The last gear of a rover's drive, two a year. It turns a track's shaft at 58 rpm in grease and must survive a jammed track at 0.28 N m.

Distances are outward from the gearbox's middle plane. The mating pinion has 10 teeth, module 0.6, 25 degrees, profile shift +0.15. Its axis is 13.4 mm from ours, its teeth run from 12.9 to 18.6 mm, and the ratio is 3.5 to 1. Beside it, on the same axis, a wheel of 11 mm radius ends at 12.9 mm.

Our shaft is 2.95 mm round up to 14.6 mm, then a hexagon 3.46 mm across corners. A loose gear on it, with teeth of 3.7 mm radius, ends at 14.4 mm and may rub lightly against ours. The torque leaves through a brass hexagon, 10 mm across flats, whose inner face lies at 16.4 mm.

The ratio gives 35 teeth, and the pinion's shift is answered with -0.15. In a jam the pitch radius of 10.5 mm puts 27 N on one tooth. I print in tough resin, which forms module 0.6 cleanly, and make the face 5 mm wide, with full-round roots. I estimate 32 MPa at the roots against the resin's 45, to be tested. A 2 mm face would see two and a half times as much and break.

That width does not fit outside the loose gear, so the rim overhangs it. The teeth start at 13.5 mm, 0.6 mm clear of the wheel beside the pinion, while the middle starts at 14.6 mm with a small thrust ring for the loose gear. The recess of 16.4 mm diameter leaves about 1.5 mm of rim under the teeth.

The brass hexagon sits in a recess 10.1 mm across flats and 2.1 mm deep. The floor under it is 1.5 mm thick, and 1.8 mm at the thrust ring. The bore is reamed to 3.55 mm, just over the shaft's corners.

The part in CadQuery (millimetres):

```python
"""Final gear. Its rim overhangs the end of the loose gear. z points outward, and z = 0 lies 14.6 mm from the gearbox's middle plane."""

import math
import cadquery as cq

TAPER = 1  # degrees; the recess's walls lean a little more, 1.6 at the rim and 1.2 at the boss
# the printed spur teeth are stout, and their roots are full rounds, tangent to both flanks
MODULE, PRESSURE, SHIFT, ADDENDUM, DEDENDUM = 0.6, 25, -0.15, 0.95, 1.25
BACKLASH, ROOT_ROUND = 0.08, 0.22  # backlash and the height of the root's arc in mm
LARGE_TEETH = 35
THRUST_D = 6
THRUST_H = 0.3
FINAL_L, FINAL_FLOOR, FINAL_FACE, FINAL_RECESS, FINAL_BOSS = 3.9, 1.8, 5, 16.4, 13.4  # its face is wide, to bear a jammed track
HUB_AF = 10
EYELET_BORE = 3.55


def slope(height, degrees=TAPER):
    return height * math.tan(math.radians(degrees))


def polar(radius, angle):
    return radius * math.cos(angle), radius * math.sin(angle)


def turned(points):
    """Revolves the section (radius, z) about z."""
    return cq.Workplane("XZ").polyline(points).close().revolve(360, (0, 0), (0, 1))


def hexagon(across_flats, z=0):
    return cq.Workplane("XY", origin=(0, 0, z)).polygon(6, across_flats / math.cos(math.pi / 6))


def base_radius(teeth):
    return MODULE * teeth / 2 * math.cos(math.radians(PRESSURE))


def half_tooth(teeth, radius):
    """Half the angle that an involute tooth takes at that radius."""
    involute = lambda angle: math.tan(angle) - angle
    pressure = math.radians(PRESSURE)
    at_pitch = (math.pi / 2 + 2 * SHIFT * math.tan(pressure) - BACKLASH / MODULE) / teeth
    return at_pitch + involute(pressure) - involute(math.acos(base_radius(teeth) / radius))


def gear_sketch(teeth, z):
    """An involute gear with rounded roots, and with a tooth on +x."""
    pitch = MODULE * teeth / 2
    root, tip = pitch - MODULE * (DEDENDUM - SHIFT), pitch + MODULE * (ADDENDUM + SHIFT)
    foot = root + ROOT_ROUND
    waist, step = (2 * foot + tip) / 3, math.tau / teeth
    flank = lambda middle, way, radius: polar(radius, middle + way * half_tooth(teeth, radius))
    gear = cq.Workplane("XY", origin=(0, 0, z)).moveTo(*flank(0, -1, foot))
    for k in range(teeth):
        middle = k * step
        gear = (
            gear.threePointArc(flank(middle, -1, waist), flank(middle, -1, tip))
            .lineTo(*flank(middle, 1, tip))
            .threePointArc(flank(middle, 1, waist), flank(middle, 1, foot))
            .threePointArc(polar(root, middle + step / 2), flank(middle + step, -1, foot))
        )
    return gear.close()


def gear_bore(diameter, length):
    r = diameter / 2
    return turned([(0, 0), (r, 0), (r, length - 0.2), (r + 0.2, length), (0, length)])


web, rim, boss = FINAL_L - FINAL_FLOOR, FINAL_RECESS / 2, FINAL_BOSS / 2
recess = turned([(0, FINAL_L - FINAL_FACE), (rim, FINAL_L - FINAL_FACE), (rim - slope(FINAL_FACE), web), (boss + slope(web), web), (boss, THRUST_H), (0, THRUST_H)])
thrust = cq.Workplane("XY").circle(THRUST_D / 2).extrude(THRUST_H)
seat = hexagon(HUB_AF + 0.1, FINAL_FLOOR).extrude(FINAL_L)  # the hub's seat

result = (
    gear_sketch(LARGE_TEETH, FINAL_L - FINAL_FACE)
    .extrude(FINAL_FACE)
    .cut(recess)
    .union(thrust)
    .cut(seat)
    .cut(gear_bore(EYELET_BORE, FINAL_FLOOR))
)
```
